Design the upper housing of a 40 x 20 mm servo, which mounts the servo in its bracket and holds the upper ends of its gear shafts. Heights are from the servo's floor, x from its centre: it meets the middle case at 27 over a 37.76 x 17.76 spigot, 1.2 high with cut corners, and is clamped by four M2 x 32 screws on 36 x 16 (heads 3.2 x 1.5) into threads starting at 11.5. Inside are a 13 x 3.5 bearing at x -10, top at 41.9, loaded to 403 N; flanged bushes of 3.5 mm, 2 long, seated at 38.6 at x 0.9 and 9.6; and wheels of 17.3 mm at x -10 up to 34.9 and 14.6 mm at x 0.9 up to 38.15. A 5.9 mm output spline passes out of the top, the bracket face is at 32.7 with M4 holes on 48 x 10, and 3.92 N·m goes into it; 3,000 a year.

I mill this from 6061-T6 bar and cut the pocket, bearing seat and both bush seats in the first set-up, so their spacing doesn't depend on re-clamping. Anodising follows, with the bearing seat and both bush seats plugged: a film 0.01 mm thick would narrow each by about 0.01 mm, and more than double the bearing's 0.008 mm press.

The pocket is 37.8 x 17.8 mm. That gives the spigot 0.02 mm per side and clears the large wheel by 0.25 mm. Its corners are cut off to leave metal round the screws.

The shoulder lies at 41, just over the screw heads, which sit in corner recesses at 39.3. That is too low for the bearing, whose top is at 41.9, and for the bush seats, which reach 41.1. A raised cover to 42.4 therefore runs over all three, and a 12.8 mm boss thickens the roof over the bearing. The bearing seat is 12.992 mm, a light press, and its shoulder is relieved to 11.2 mm so that only the outer ring touches.

The spline leaves through a 6.3 mm hole, a 0.2 mm gap that helps hold the grease. The ears are 2 mm thick, with 4.4 mm holes.

The part in CadQuery (millimetres):

```python
"""Top case."""

import cadquery as cq

CASE_L, CASE_W, CASE_R = 40, 20, 2
UPPER_SEAM = 27
SHOULDER = 41
COVER_TOP = 42.4
BOSS_TOP = 43.05
EDGE, ROOT_R = 0.2, 0.38  # edge chamfer; radius at the foot of each step
COVER_W, COVER_END, COVER_R = 17.2, 15.2, 1.6
BOSS_D, BOSS_HOLE = 12.8, 6.3
EAR_SPAN, EAR_W, EAR_Z, EAR_T, EAR_R, EAR_BLEND, EAR_EDGE_FROM = 54.6, 18.2, 32.7, 2, 0.8, 2.5, 22.6
MOUNT_X, MOUNT_Y, MOUNT_D, MOUNT_SLOT, MOUNT_SLOT_R = 48, 10, 4.4, 3.1, 0.3  # standard servo mounting pattern, 48 x 10
SCREW_X, SCREW_Y = 36, 16
RECESS_R, RECESS_Z, RECESS_LIP_R = 2.1, 39.3, 0.8
OUTPUT_X = -10
LAST_CENTRES = 10.9
MIDDLE_CENTRES = 8.7
CENTRE_X = OUTPUT_X + LAST_CENTRES
TOWER_X = CENTRE_X + MIDDLE_CENTRES
WALL = 1.1
ROOM_CORNER = 4.6
ROOM_R = 3.5
LEAD_IN = 0.3
CEILING, GEAR_CEILING, WHEEL_ROOM_D, PINION_ROOM_D = 38, 38.6, 15.1, 7
CASE_SCREW_HOLE = 2.2
BUSH_SEAT_D = 3.5
BUSH_SEAT_DEPTH = 2.5
BEARING_D = 13
BEARING_W = 3.5
RING_T = 0.9
UPPER_BEARING_Z = 38.4
RING_PRESS = 0.008
RING_RELIEF = 0.2
RELIEF_D = BEARING_D - 2 * RING_T
UPPER_SEAT_D = BEARING_D - RING_PRESS
CASE_SCREWS = [(x * SCREW_X / 2, y * SCREW_Y / 2) for x, y in ((-1, -1), (1, -1), (1, 1), (-1, 1))]


def level(z):
    return cq.Workplane("XY", origin=(0, 0, z))


def fillet_foot(body, radius):
    """Round the foot of the topmost step of the body."""
    step = body.faces("|Z").faces(">Z[-2]").val()
    return body.newObject(step.innerWires()[0].Edges()).fillet(radius)


def case_block(z, height):
    return level(z).rect(CASE_L, CASE_W).extrude(height).edges("|Z").fillet(CASE_R)


def room():
    """The pocket of the top and bottom cases; its corners are cut off to leave metal round the screws."""
    return (
        level(UPPER_SEAM)
        .rect(CASE_L - 2 * WALL, CASE_W - 2 * WALL)
        .extrude(CEILING - UPPER_SEAM)
        .edges("|Z")
        .chamfer(ROOM_CORNER)
        .edges("|Z")
        .fillet(ROOM_R)
    )


def ear_blank(height):
    plate = level(EAR_Z).rect(EAR_SPAN, EAR_W).extrude(height).edges("|Z").fillet(EAR_R)
    return (
        case_block(EAR_Z, height)
        .union(plate)
        .edges("|Z")
        .filter(lambda e: abs(abs(e.Center().y) - EAR_W / 2) < 1e-5 and abs(e.Center().x) < CASE_L / 2)
        .fillet(EAR_BLEND)
    )


def ears(height):
    """The case with both ears; each hole opens to the tip through a slot."""
    holes = level(EAR_Z).rarray(MOUNT_X, MOUNT_Y, 2, 2).circle(MOUNT_D / 2).extrude(height)
    slots = level(EAR_Z).rarray(EAR_SPAN, MOUNT_Y, 2, 2).rect(EAR_SPAN - MOUNT_X, MOUNT_SLOT).extrude(height)
    return (
        ear_blank(height)
        .cut(holes)
        .cut(slots)
        .edges("|Z")
        .filter(lambda e: abs(abs(abs(e.Center().y) - MOUNT_Y / 2) - MOUNT_SLOT / 2) < 1e-5)
        .fillet(MOUNT_SLOT_R)
    )


def shoulder():
    """The top of the case, with a recess for a screw head at each corner."""
    height = SHOULDER - RECESS_Z
    recesses = (
        level(RECESS_Z)
        .rarray(CASE_L + 2, CASE_W + 2, 2, 2)
        .rect(CASE_L + 2 - SCREW_X + 2 * RECESS_R, CASE_W + 2 - SCREW_Y + 2 * RECESS_R)
        .extrude(height)
        .edges("|Z")
        .fillet(RECESS_R)
    )
    return (
        level(RECESS_Z)
        .rect(CASE_L, CASE_W)
        .extrude(height)
        .cut(recesses)
        .edges("|Z")
        .filter(lambda e: abs(e.Center().x) > CASE_L / 2 - 1e-5 or abs(e.Center().y) > CASE_W / 2 - 1e-5)
        .fillet(RECESS_LIP_R)
        .faces(">Z")
        .edges()
        .chamfer(EDGE)
    )


def cover():
    return (
        level(SHOULDER)
        .moveTo(OUTPUT_X, -COVER_W / 2)
        .lineTo(COVER_END, -COVER_W / 2)
        .lineTo(COVER_END, COVER_W / 2)
        .lineTo(OUTPUT_X, COVER_W / 2)
        .threePointArc((OUTPUT_X - COVER_W / 2, 0), (OUTPUT_X, -COVER_W / 2))
        .close()
        .extrude(COVER_TOP - SHOULDER)
        .edges("|Z")
        .edges(">X")
        .fillet(COVER_R)
        .faces(">Z")
        .edges()
        .chamfer(EDGE)
    )


ear_top, bearing_top = EAR_Z + EAR_T, UPPER_BEARING_Z + BEARING_W

# the radius between each ear and the end wall
root = level(EAR_Z).rect(EAR_SPAN, 2 * CASE_W).extrude(EAR_T).union(case_block(ear_top, EAR_T))
root = (
    fillet_foot(root, ROOT_R)
    .intersect(ears(2 * EAR_T))
    .intersect(cq.Workplane("XY").box(2 * EAR_EDGE_FROM, 2 * CASE_W, 2 * BOSS_TOP))
    .cut(level(0).rarray(MOUNT_X, MOUNT_Y, 2, 2).circle(MOUNT_D / 2 + 2 * EDGE).extrude(BOSS_TOP))
)

# shoulder, raised gear cover and round boss
boss = (
    level(COVER_TOP)
    .moveTo(OUTPUT_X, 0)
    .circle(BOSS_D / 2)
    .extrude(BOSS_TOP - COVER_TOP)
    .faces(">Z")
    .edges()
    .chamfer(EDGE)
)
crown = fillet_foot(shoulder().union(cover()), ROOT_R)
crown = fillet_foot(crown.union(boss), ROOT_R)

case = (
    ears(EAR_T)
    .faces(">Z")
    .edges()
    .chamfer(EDGE)
    .union(root)
    .union(case_block(UPPER_SEAM, RECESS_Z - UPPER_SEAM))
    .union(crown)
)

# gear pocket
wheel_room = level(CEILING).moveTo(CENTRE_X, 0).circle(WHEEL_ROOM_D / 2).extrude(GEAR_CEILING - CEILING)
pinion_room = level(CEILING).moveTo(TOWER_X, 0).circle(PINION_ROOM_D / 2).extrude(GEAR_CEILING - CEILING)
bush_seats = (
    level(GEAR_CEILING)
    .pushPoints([(CENTRE_X, 0), (TOWER_X, 0)])
    .circle(BUSH_SEAT_D / 2)
    .extrude(BUSH_SEAT_DEPTH)
)
case = case.cut(room()).cut(wheel_room).cut(pinion_room).cut(bush_seats)

# bearing seat with its lead-in, ring relief and shaft hole
output_bore = (
    cq.Workplane("XZ", origin=(OUTPUT_X, 0, 0))
    .polyline(
        [
            (0, CEILING),
            (UPPER_SEAT_D / 2 + LEAD_IN, CEILING),
            (UPPER_SEAT_D / 2, CEILING + LEAD_IN),
            (UPPER_SEAT_D / 2, bearing_top),
            (RELIEF_D / 2, bearing_top),
            (RELIEF_D / 2, bearing_top + RING_RELIEF),
            (BOSS_HOLE / 2, bearing_top + RING_RELIEF),
            (BOSS_HOLE / 2, BOSS_TOP),
            (0, BOSS_TOP),
        ]
    )
    .close()
    .revolve(360, (0, 0, 0), (0, 1, 0))
)
screw_holes = (
    level(UPPER_SEAM)
    .pushPoints(CASE_SCREWS)
    .circle(CASE_SCREW_HOLE / 2)
    .extrude(RECESS_Z - UPPER_SEAM)
)
case = case.cut(output_bore).cut(screw_holes)

result = case
```
